We need the fixed axle on which the leg block of a model aircraft retract swings through 95°. It spans two side plates whose inner faces are 20 mm apart. Each plate has a round pocket, 8.0 mm across and 1.2 mm deep with a 0.2 mm lead-in, and an M3 screw on the pocket's axis that reaches 6.2 mm past the pocket's floor. The axle must also set the distance between the plates.

The block runs on two PTFE-lined bushes of 8 mm bore. Their middles lie 6.2 mm either side of the centre. On a hard landing with side load, the worse bush takes 1.8 kN and the worse plate 1.4 kN. Grease, dust and damp are normal. 1,000 a year.

A plain rod does it, turned from 7075-T6 and anodised. At 22.4 mm long it bottoms in both pockets and so sets the 20 mm gap. At 7.97 mm across it slips into pockets and bushes with 0.03 mm of play.

Each end is tapped M3, 7.2 mm deep in a 9 mm drilling, which gives the screw 1 mm to spare. The thread runs under the bushes, so bending is checked there: 1.4 kN × 4.4 mm from pocket to bush middle is 6.2 N m, over 48.7 mm³ about 125 MPa.

Both ends have a 0.2 mm chamfer to enter the pockets. With the pocket's lead-in, that leaves 0.8 mm of full contact: 1.4 kN / (8 × 0.8) = about 220 MPa. 7075-T6 yields near 500 MPa, so it bears both without the weight of steel.

CAD program (FreeCAD, mm):

```python
"""Axle."""

import FreeCAD as App
import Part
from FreeCAD import Vector
from math import radians, tan

PLATE_GAP = 20
EDGE = 0.2  # chamfer on both ends
POCKET = 1.2  # the axle stands so deep in each plate
SLIP = 0.03  # play of a pilot or journal in its hole
M3 = dict(d=3, pitch=0.5)
END_THREAD, END_DRILL = 7.2, 9  # tapped depth and drilled depth in each end
AXLE_D = 8


def tapped_hole(screw, thread, drilled):
    """A blind tapped hole with its drill's point, from z = 0 down."""
    core = screw["d"] - screw["pitch"]
    point = core / 2 / tan(radians(59))
    threaded = Part.makeCylinder(screw["d"] / 2, thread, Vector(0, 0, -thread))
    bore = Part.makeCylinder(core / 2, drilled, Vector(0, 0, -drilled))
    tip = Part.makeCone(0, core / 2, point, Vector(0, 0, -drilled - point))
    return threaded.multiFuse([bore, tip]).removeSplitter()


ROD_L = PLATE_GAP + 2 * POCKET
pocket_d = AXLE_D

rod = Part.makeCylinder((pocket_d - SLIP) / 2, ROD_L, Vector(0, 0, -ROD_L / 2))
rod = rod.makeChamfer(EDGE, [e for e in rod.Edges if isinstance(e.Curve, Part.Circle)])

hole = tapped_hole(M3, END_THREAD, END_DRILL)
top = hole.translated(Vector(0, 0, ROD_L / 2))
bottom = top.rotated(Vector(0, 0, 0), Vector(1, 0, 0), 180)
rod = rod.cut(top).cut(bottom)

result = rod
Part.show(result)
```
